The worm of a rotary indexer runs in a tube that the user rolls up to 12 degrees each way to take up wear. This part then locks the tube, and must roll with it when slack. Datum: tube axis, and a housing shoulder facing outward.

- Housing: shoulder between a 46 mm and a 56 mm bore.
- Tube: its end lies 0.3 mm inside the shoulder when the collar at its far end is home against the housing. It has four M4 threads on a 34.5 mm circle, at 45 degrees, centred 1.5 mm forward of the tube axis.
- Needle bearing on that same centre: 25 mm outside, 17 mm journal, end level with the tube's.
- An oil channel under the tube, 6 mm wide and 3 mm deep, must stay open to a sight glass outside.
- A cover begins 14.7 mm outward.
- Worm thrust: 1.5 kN, pulling inward.
- It works in oil. Make 300 a year.

A plain disc does the job, because the tube's end stops 0.3 mm short of the shoulder. The disc lands on the housing, and the four screws then draw the tube toward it until the tube's far end is tight. Each screw carries 1.5 / 4 = 0.38 kN of worm thrust.

It is turned from C45 steel, 5 mm thick, then drilled and slotted. At 55.4 mm across it turns freely in the 56 mm bore and bears on a ring 4.7 mm wide.

The screw holes and an 18 mm centre hole sit 1.5 mm off the disc's centre, on the worm's axis. The centre hole leaves the 17 mm journal free, yet covers the outer ring of the needle bearing, which therefore cannot creep out by more than 0.3 mm.

At the bottom a 6 mm slot runs in from the rim to the full depth of the oil channel, so the sight glass shows the true level.

The part in CadQuery (millimetres):

```python
"""Tube clamp. Under the worm end cover: its screws draw the tube's collar home, and it rolls with the tube when they are slack.
Origin: the tube axis at the disc's outer face, 5 mm outward of the housing shoulder; z points inward, y up and -x forward."""

from math import cos, radians, sin
import cadquery as cq

CLEAR = {3: 3.4, 4: 4.5, 5: 5.5, 6: 6.6, 8: 9}
ECCENTRIC = 1.5
TUBE_MOUTH_D = 56
CLAMP_D = TUBE_MOUTH_D - 0.6
CLAMP_BORE = 18
CLAMP_SHEET = 5
OIL_HOLE = 10
OIL_WAY = (6, 3, 28)


def polar(radius, angle, centre=(0, 0)):
    return centre[0] + radius * cos(radians(angle)), centre[1] + radius * sin(radians(angle))


def bolt_circle(d, count, start=0, centre=(0, 0)):
    return [polar(d / 2, start + 360 * i / count, centre) for i in range(count)]


TUBE_SCREWS = bolt_circle(34.5, 4, 45, (-ECCENTRIC, 0))

clamp = (
    cq.Workplane("XY")
    .circle(CLAMP_D / 2)
    .pushPoints([(-ECCENTRIC, 0)])
    .circle(CLAMP_BORE / 2)
    .pushPoints(TUBE_SCREWS)
    .circle(CLEAR[4] / 2)
    .extrude(CLAMP_SHEET)
)

# oil to the window
oil_way = (
    cq.Workplane("XY")
    .center(0, -CLAMP_D / 2)
    .slot2D(OIL_HOLE + OIL_WAY[0], OIL_WAY[0], 90)
    .extrude(CLAMP_SHEET)
)

result = clamp.cut(oil_way)
```
